This is the left side of a robot's box, 300 a year, for dry rooms. Datum: outer face, lower edge, mid-length; x runs to the rear.

- Lid underside 88 up. The floor plate's underside is 2 up, with M3 nuts 10 inside the face at x = 0 and ±95.
- Corner posts touch the inner face from x = ±157 to ±173, 4 to 88 up, with M4 threads at x = ±164, 23 and 69 up. An M4 screw holds each post from under the floor at x = ±164, 11 inside the face; its 8 mm head reaches down to 0.5 up. End panels start at ±173.
- Fixed drive at x = 132, 27.8 up: 20 mm nose, M4 screws at ±14.5, ±9, and key access to four screws on a 28 circle (every 90° from 0°). A 44 × 36 spacer backs it. Wheel forces bend the wall with 3.1 N·m.
- Swinging drive at x = −132, 27.8 up: the same nose and 7.6 mm screw heads reaching into the wall's thickness, ±3° about a point 101 inside.

Nothing may hang below the lower edge.

The wall carries a wheel, so I fold it into a channel: 2 mm 5052 aluminium, 340 mm long, with a 15 mm flange under the lid and a 17 mm one under the floor. If a strip only as wide as the spacer took the whole 3.1 N·m, it would see 3,100 / 29.3 = 106 MPa, which this alloy bears.

Both flanges are cut back 15 mm at the ends, the upper one to pass the posts, the lower one to pass the screw heads below them. At the top the bend goes too, because the post's leg runs right up to the lid there. At the bottom it goes as well, up to 4 mm above the lower edge, because a press brake can't fold a bend with no flange beyond it: the edge lies inside the die's groove, stays nearly straight and hangs about 0.5 mm below the lower edge.

The fixed drive gets a 20.6 mm hole, four for its screws and four of 3.4 mm for the key. The swinging one gets a 42 × 38 window. Its screw heads move 5.2 mm up and down and stay about 1 mm clear. The foot screws are countersunk to keep the underside flush.

Laser cutting and folding need no special tool. The edges are brushed before powder coating.

The model, in OpenSCAD:

```openscad
// Left wall.

$fn = 96;
eps = 0.01;

WHEEL_D = 101.6;
WHEELBASE = 264;
AXLE_Z = WHEEL_D / 2;
AXLE_X = WHEELBASE / 2;
DECK_T = 3;
DECK_TOP = 114;
BOX_L = 350;
BOX_BOTTOM = 23;
BOX_TOP = DECK_TOP - DECK_T;
BOX_H = BOX_TOP - BOX_BOTTOM;
SHEET = 2;
BEND_R = 2;
BEND_ZONE = SHEET + BEND_R;
CORNER_GAP = 5;
TOP_FLANGE = 15;
FOOT_FLANGE = 17;
FLANGE_NOTCH = 20;
SIDE_L = BOX_L - 2 * CORNER_GAP;
SCREW_INSET = 11;
PANEL_SCREW_Z = [46, 92];
FOOT_INSET = 10;
SIDE_FOOT_SCREWS = [-95, 0, 95];
SWING_WINDOW = [42, 38, 6];  // width, height, corner
CLEAR_M3 = 3.4;
CLEAR_M4 = 4.5;
CSK_M3 = 6.7;
NOSE_HOLE = 20.6;
BLOCK_SCREWS = [29, 18];
ACCESS_D = 3.4;
MOTOR_CIRCLE = 28;

function grid(size) = [for (a = [1, -1], b = [-1, 1]) [a * size[0] / 2, b * size[1] / 2]];

function ring(diameter, count, start = 0) =
    [for (k = [0 : count - 1]) let (a = start + 360 * k / count) diameter / 2 * [cos(a), sin(a)]];

ACCESS_HOLES = ring(MOTOR_CIRCLE, 4);  // for a key to the motor screws, behind the wheel

// Section of the bent strip: the wall on x = 0, the foot flange below and the top flange above.
module bent_section() {
    difference() {
        offset(r = BEND_ZONE) offset(delta = -BEND_ZONE) square([2 * FOOT_FLANGE, BOX_H]);
        offset(r = BEND_R) offset(delta = -BEND_ZONE) square([2 * FOOT_FLANGE, BOX_H]);
        translate([FOOT_FLANGE, -eps]) square([2 * FOOT_FLANGE, BOX_H + 2 * eps]);
        translate([TOP_FLANGE, BOX_H / 2]) square([2 * FOOT_FLANGE, BOX_H]);
    }
}

// Countersunk from below, through a sheet that lies on z = 0.
module countersunk_hole() {
    translate([0, 0, -eps]) {
        cylinder(h = SHEET + 2 * eps, d = CLEAR_M3);
        cylinder(h = CSK_M3 / 2 + eps, r1 = CSK_M3 / 2 + eps, r2 = 0);
    }
}

// A panel along X, its outer face on y = 0, both flanges turned to +Y and cut back at the ends,
// for the corner posts and the screw heads below them.
module panel_blank(length, foot_screws) {
    notch = FLANGE_NOTCH - CORNER_GAP;
    difference() {
        rotate([90, 0, 90]) linear_extrude(height = length, center = true) bent_section();
        // the lower bend goes too: it can't be folded without its flange
        for (x = [length / 2, -length / 2], z = [0, BOX_H])
            translate([x - notch, -eps, z - BEND_ZONE])
                cube([2 * notch, FOOT_FLANGE + 2 * eps, 2 * BEND_ZONE]);
        for (x = foot_screws)
            translate([x, FOOT_INSET, 0]) countersunk_hole();
    }
}

// The four corner screws of a panel, seen from outside, heights from its lower edge.
module panel_holes(length) {
    for (s = [1, -1], z = PANEL_SCREW_Z)
        translate([s * (length / 2 + CORNER_GAP - SCREW_INSET), z - BOX_BOTTOM])
            circle(d = CLEAR_M4);
}

module side_wall_holes() {
    panel_holes(SIDE_L);
    translate([AXLE_X, AXLE_Z - BOX_BOTTOM]) block_holes();
    translate([-AXLE_X, AXLE_Z - BOX_BOTTOM])
        offset(r = SWING_WINDOW[2]) offset(delta = -SWING_WINDOW[2])
            square([SWING_WINDOW[0], SWING_WINDOW[1]], center = true);
}

module block_holes() {
    circle(d = NOSE_HOLE);
    for (p = grid(BLOCK_SCREWS)) translate(p) circle(d = CLEAR_M4);
    for (p = ACCESS_HOLES) translate(p) circle(d = ACCESS_D);
}

difference() {
    panel_blank(SIDE_L, SIDE_FOOT_SCREWS);
    rotate([90, 0, 0])
        linear_extrude(height = 2 * (SHEET + eps), center = true) side_wall_holes();
}
```
